- Closes the round openings at both sides of a painting robot's shoulder and elbow: four per robot, 1,200 a year, all alike.
- Datum: the housing's outer face, on the opening's axis.
- Housing: recess Ø117, 1.5 deep; then a bore of Ø108 down to a ledge 7.5 below the face.
- A steel bridge, 96 x 14 x 4, lies across the ledge with an M4 thread in its centre. Its own two screw heads, on 86 mm centres, rise 2.2 above it.
- At the shoulder's driven side, six M8 screw heads on Ø60 stand 8 above the ledge.
- May project up to 15 beyond the face.
- IP54 under wet overspray; wiped daily. Must come off without marking the paint round it.

Every fit on this cover is round, so I turn it from 6061 and then mill its hollow. A Ø107.8 spigot enters the bore and carries a 2 mm O-ring, squeezed by 20% between its Ø104.8 groove and the bore. Sealing on the bore means that one central M4 screw is enough, through a Ø12 boss that lands on the bridge.

The hollow rises to 1.5 mm above the datum, which leaves 1 mm over the M8 heads. The domed outside sheds paint and stands 9 mm high. It leaves nearly 3 mm of metal at the hollow's edge and more toward the middle. The screw head sits in a counterbore with room for a sealing washer.

An O-ring holds a cover tightly, so I mill a notch 10 mm wide under the rim, where a blade can lever it off. The notch's roof is only 1 mm above the housing's face, so a handle pressed down would bear on the paint. Stand the tip of a steel blade, 6 mm wide and 0.8 thick, on the recess's floor and lift the handle: the blade then stays clear of the painted edge.

The model, in CadQuery:

```python
"""Round cover."""

import math
import cadquery as cq

LEAD = 0.5  # lead-in chamfers
CLEAR = {3: 3.4, 4: 4.5, 5: 5.5, 6: 6.6, 8: 9, 10: 11}
SINK = {3: 6.2, 4: 8, 5: 9.5, 6: 11, 8: 15}  # counterbores for ISO 4762 heads
CAP_D, CAP_CROWN, CAP_T, CAP_SEAT = 116, 9, 3, 4.5
CAP_RECESS = 1.5
CAP_BORE = 108
CAP_LEDGE = 7.5
CAP_HOLLOW, CAP_BOSS, CAP_GROOVE = (100, 1.5), 12, (104.8, -3, -5.6)
CAP_WASHER = (4.5, 7, 1)  # a bonded seal under the screw's head
CAP_NOTCH, CAP_NOTCH_DEPTH = (-5, 5, -3.6, 1), 3.5  # under the rim, facing down, for a blade that levers the cover off its O-ring
BRIDGE = (96, 14, 4)

CAP_FOOT, CAP_SPIGOT, CAP_RIM = 0.5 - CAP_LEDGE, CAP_BORE / 2 - 0.1, CAP_D / 2 - 1.5
CAP_RADIUS = (CAP_RIM ** 2 + (CAP_CROWN - CAP_T) ** 2) / (2 * (CAP_CROWN - CAP_T))  # of the crown
CAP_EDGE = [
    (CAP_SPIGOT - LEAD, CAP_FOOT),
    (CAP_SPIGOT, CAP_FOOT + LEAD),
    (CAP_SPIGOT, CAP_GROOVE[2]),  # O-ring groove
    (CAP_GROOVE[0] / 2, CAP_GROOVE[2]),
    (CAP_GROOVE[0] / 2, CAP_GROOVE[1]),
    (CAP_SPIGOT, CAP_GROOVE[1]),
    (CAP_SPIGOT, -CAP_RECESS),
    (CAP_D / 2, -CAP_RECESS),
    (CAP_D / 2, CAP_T - 1.5),
    (CAP_RIM, CAP_T),
]


def round_cover_blank():
    middle = (CAP_RIM / 2, CAP_CROWN - CAP_RADIUS + math.sqrt(CAP_RADIUS ** 2 - (CAP_RIM / 2) ** 2))
    return (
        cq.Workplane("XZ")
        .polyline([(0, CAP_CROWN), (0, CAP_FOOT), *CAP_EDGE])
        .threePointArc(middle, (0, CAP_CROWN))
        .close()
        .revolve(360, (0, 0, 0), (0, 1, 0))
    )


boss_end = BRIDGE[2] - CAP_LEDGE

# room for the bridge
bridge_room = (
    cq.Workplane("XY", origin=(0, 0, CAP_FOOT))
    .circle(CAP_HOLLOW[0] / 2)
    .extrude(boss_end - CAP_FOOT)
)

# hollow round the boss
hollow = (
    cq.Workplane("XY", origin=(0, 0, boss_end))
    .circle(CAP_HOLLOW[0] / 2)
    .circle(CAP_BOSS / 2)
    .extrude(CAP_HOLLOW[1] - boss_end)
)

# pry notch
x0, x1, z0, z1 = CAP_NOTCH
notch = (
    cq.Workplane("XZ", origin=((x0 + x1) / 2, CAP_NOTCH_DEPTH - CAP_D / 2, (z0 + z1) / 2))
    .rect(x1 - x0, z1 - z0)
    .extrude(CAP_NOTCH_DEPTH + 1)
    .edges("|Y")
    .fillet(2)
)

# screw seat and screw hole
result = (
    round_cover_blank()
    .cut(bridge_room)
    .cut(hollow)
    .cut(notch)
    .copyWorkplane(cq.Workplane("XY", origin=(0, 0, CAP_CROWN)))
    .cboreHole(CLEAR[4], SINK[4], CAP_CROWN - (CAP_SEAT - CAP_WASHER[2]))
)
```
